- Closes the rear of a servo motor over its encoder, to IP65, in the stream of a cooling fan. All distances run rearward from the cover's seat.
- Seat: a shield with a spigot 127.9 across and 8 long, O-ring 124 × 2, and four M4 threads on a 144 circle, the first 22.5° from vertical.
- Inside: an encoder 58 across that ends at 75, with its cable looped round it at a radius of 47, between 28 and 56.
- On top: an M23 socket on a sealed base, axis at 28, seat 71 above the shaft axis, M2.5 screws 22.6 square, 14 mm cable way.
- Behind: a 120 mm fan that blows forward, on a plate whose face lies at 90.5. Air must pass outward into a shroud 158 square inside.
- No load but handling and plug forces. 1,000 a year.

The fan blows straight at this part, so its shape is an air guide as well as a lid. The can is 136 across at the mouth and 82 long, which clears the encoder by 2.5 mm and leaves 8.5 mm to the fan's plate. From 55 on, the wall slopes in to a radius of 37 and turns the air outward, where a flat end would stop it. The slope still clears the looped cable.

It is a gravity casting in A356 from a two-part die, mouth up, with 2° of draft. The walls are about 5 mm. The mouth is turned to 128 for the O-ring, leaving at least 3.4 mm of wall there.

Four small ears take the M4 screws outside the seal. A pad 34 wide rises to 71 above the axis and is milled flat for the socket's base; its M2.5 threads go 6 mm deep.

The part in build123d (millimetres):

```python
"""Sensor cover."""

import math
from build123d import *

HALF = 71  # height of the socket's seat above the shaft axis
DRAFT, CAST_R = 2, 3
HOUSING_AT, HOUSING_L = 55, 291
REGISTER_D = 128
REGISTER_L = 8
SOCKET_PORT = 14
HOUSING_END = HOUSING_AT + HOUSING_L
REAR_PLATE_T = 6
COVER_R, COVER_WALL, COVER_SIDE, COVER_L, COVER_TIP_R = 68, 4.5, 55, 82, 37
COVER_SCREW_R, COVER_SCREW_ANGLE, COVER_EAR_D, COVER_EAR_T, COVER_PAD_W = 72, 67.5, 11, 7, 34
COVER_AT = HOUSING_END + REAR_PLATE_T
SOCKETS_AT = (257, 380, 429)
SOCKET_PITCH = 22.6
SOCKET_THREAD = 2.5
TAP_DRILL = {2.5: 2.05, 3: 2.5, 4: 3.3, 5: 4.2, 6: 5, 8: 6.8}
CLEARANCE = {2.5: 2.9, 3: 3.4, 4: 4.5, 5: 5.5, 6: 6.6}
LEAN = math.tan(math.radians(DRAFT))
ON_BASE = (Align.CENTER, Align.CENTER, Align.MIN)
UNDER = (Align.CENTER, Align.CENTER, Align.MAX)


def polar(r, angle):
    return r * math.cos(math.radians(angle)), r * math.sin(math.radians(angle))


def grid(x, y):
    return [(x / 2, y / 2), (-x / 2, y / 2), (-x / 2, -y / 2), (x / 2, -y / 2)]


def outline(points, plane=Plane.XY):
    """A face through points (u, v), or (u, v, radius) for a rounded corner."""
    with BuildSketch() as sketch:
        Polygon(*[p[:2] for p in points], align=None)
        for u, v, radius in (p for p in points if len(p) == 3):
            fillet(sketch.vertices().sort_by_distance((u, v, 0))[0], radius)
    return plane * sketch.sketch.face()


def section(*points):
    """Half the section of a round piece, as (radius, z)."""
    return outline(points, Plane.XZ)


def bore(places, d, depth, drilled=None):
    """Holes that go down the z of each place. A tapped one has its thread's diameter to depth, and its core hole, with the drill's point, to drilled."""
    with BuildPart() as tool:
        with Locations(*places):
            Cylinder(d / 2, depth, align=UNDER)
            if drilled:
                core = TAP_DRILL[d] / 2
                Cylinder(core, drilled, align=UNDER)
                with Locations(Location((0, 0, -drilled), (180, 0, 0))):
                    Cone(core, 0, core * math.tan(math.radians(20)), align=ON_BASE)
    return tool.part


def facing(point, normal):
    return Location(Plane(point, z_dir=normal))


def rears(points, z):
    return [facing((*p, z), (0, 0, 1)) for p in points]


COVER_SCREWS = [polar(COVER_SCREW_R, COVER_SCREW_ANGLE + 90 * k) for k in range(4)]
SOCKET_SCREWS = grid(SOCKET_PITCH, SOCKET_PITCH)
COVER_MOUTH = [(REGISTER_D / 2 + 0.6, 0), (REGISTER_D / 2, 1.5), (REGISTER_D / 2, REGISTER_L + 1)]
COVER_SOCKET_Z = SOCKETS_AT[1] - COVER_AT


def sensor_cover_body():
    """The cast shape: a can whose sloped end turns the fan's air outward, with four ears and a pad for the encoder's socket."""
    side_r = COVER_R - COVER_SIDE * LEAN
    with BuildPart() as cover:
        revolve(section((0, 0), (COVER_R, 0), (side_r, COVER_SIDE, 8), (COVER_TIP_R, COVER_L, 8), (0, COVER_L)), Axis.Z)
        with BuildSketch():
            with PolarLocations(0, 2, start_angle=COVER_SCREW_ANGLE, angular_range=180):
                SlotCenterToCenter(2 * COVER_SCREW_R, COVER_EAR_D)
        extrude(amount=COVER_EAR_T, taper=DRAFT)
        pad_l = COVER_SOCKET_Z + COVER_PAD_W / 2
        extrude(outline([(-COVER_PAD_W / 2 - pad_l * LEAN, 0), (COVER_PAD_W / 2 + pad_l * LEAN, 0), (COVER_PAD_W / 2, pad_l, CAST_R), (-COVER_PAD_W / 2, pad_l, CAST_R)], Plane.XZ), amount=HALF, dir=(0, 1, 0))
        revolve(section((0, 0), (COVER_R - COVER_WALL - 1, 0), (side_r - COVER_WALL - 1, COVER_SIDE - 2, 5), (COVER_TIP_R - 2, COVER_L - COVER_WALL, 5), (0, COVER_L - COVER_WALL)), Axis.Z, mode=Mode.SUBTRACT)
    return cover.part


with BuildPart() as cover:
    add(sensor_cover_body())
    revolve(section((0, 0), *COVER_MOUTH, (0, COVER_MOUTH[-1][1])), Axis.Z, mode=Mode.SUBTRACT)
    add(bore(rears(COVER_SCREWS, COVER_EAR_T), CLEARANCE[4], COVER_EAR_T), mode=Mode.SUBTRACT)
    add(bore([facing((0, HALF, COVER_SOCKET_Z), (0, 1, 0))], SOCKET_PORT, 18), mode=Mode.SUBTRACT)
    add(bore([facing((x, HALF, COVER_SOCKET_Z + z), (0, 1, 0)) for x, z in SOCKET_SCREWS], SOCKET_THREAD, 6, 7.5), mode=Mode.SUBTRACT)

result = cover.part
```
